When a drone's propeller blade breaks, the operator undoes this part to lift off the plate above it.

- It screws into the blade's pivot pin, 8 mm in diameter, with an M5 thread 9.5 mm deep.
- The pin's end is flush with the top of an aluminium plate, in a hole of 8 mm. The plate's eye is 24 mm across.
- It must keep the plate from rising along the pin. Two disc springs push up with 140 N.
- It spins with the rotor at up to 4,500 rpm, outdoors.
- It is removed with an ordinary hexagon key.
- Quantity: 2,400 a year.

An ordinary M5 button head is 9.5 mm across and would leave less than 1 mm of bearing round an 8 mm hole. I make the head 16 mm, which rests on a 4 mm wide ring of plate and stays inside the 24 mm eye.

The bolt is turned from 42CrMo4. Blackening alone would let it rust in the rain, so I give it a black zinc-flake coating, 5 to 8 µm thick. That adds up to 32 µm to the thread's pitch diameter, and the usual 6g thread leaves only 24 µm for it, so the thread is turned to 6e, which leaves 60 µm. The load is small: 140 N on the 3.9 mm neck is 12 MPa, so tightening rather than flight sets the stress.

Nothing in the bolt's shape stops it from working loose as the rotor shakes, and the plate could then rise off the pin. So it is set with medium threadlocker, fresh on clean threads at every change of blade and left a day to cure before flight; the hexagon key still undoes it.

The neck is an undercut 1.5 mm long under the head. It lets the thread finish clear of the seat, so the head lies flat on pin and plate. Below it 6 mm of thread remain, and the bolt ends 2 mm short of the thread's end in the pin.

The head is 3 mm high, with its upper half coned to 10 mm. A 3 mm hexagon is broached 1.8 mm deep, with 0.4 mm below it for the chips.

The model, in CadQuery:

```python
"""Blade bolt, coated in black zinc flake over an M5-6e thread, and set with medium threadlocker."""

import math

import cadquery as cq

BOLT_M, BOLT_L, BOLT_HEAD = 5, 7.5, (16, 3)


def turned(*points):
    """A piece that is revolved about Z from its half section, in r and z."""
    return cq.Workplane("XZ").polyline(points).close().revolve(360, (0, 0, 0), (0, 1, 0))


BOLT_OUTSIDE = [(BOLT_M / 2 - 0.6, -BOLT_L), (BOLT_M / 2, 0.6 - BOLT_L), (BOLT_M / 2, -1.5), (BOLT_M / 2 - 0.55, -1.5), (BOLT_M / 2 - 0.55, 0), (BOLT_HEAD[0] / 2, 0), (BOLT_HEAD[0] / 2, BOLT_HEAD[1] - 1.5), (BOLT_HEAD[0] / 2 - 3, BOLT_HEAD[1])]
BOLT_SOCKET = (3, 1.8)

head_top = cq.Workplane("XY").workplane(offset=BOLT_HEAD[1])
socket = head_top.polygon(6, BOLT_SOCKET[0] / math.cos(math.pi / 6)).extrude(-BOLT_SOCKET[1])
relief = head_top.circle(BOLT_SOCKET[0] / 2).extrude(-(BOLT_SOCKET[1] + 0.4))  # room for the broach's chips

bolt = turned((0, -BOLT_L), *BOLT_OUTSIDE, (0, BOLT_HEAD[1])).cut(socket).cut(relief)

result = bolt
```
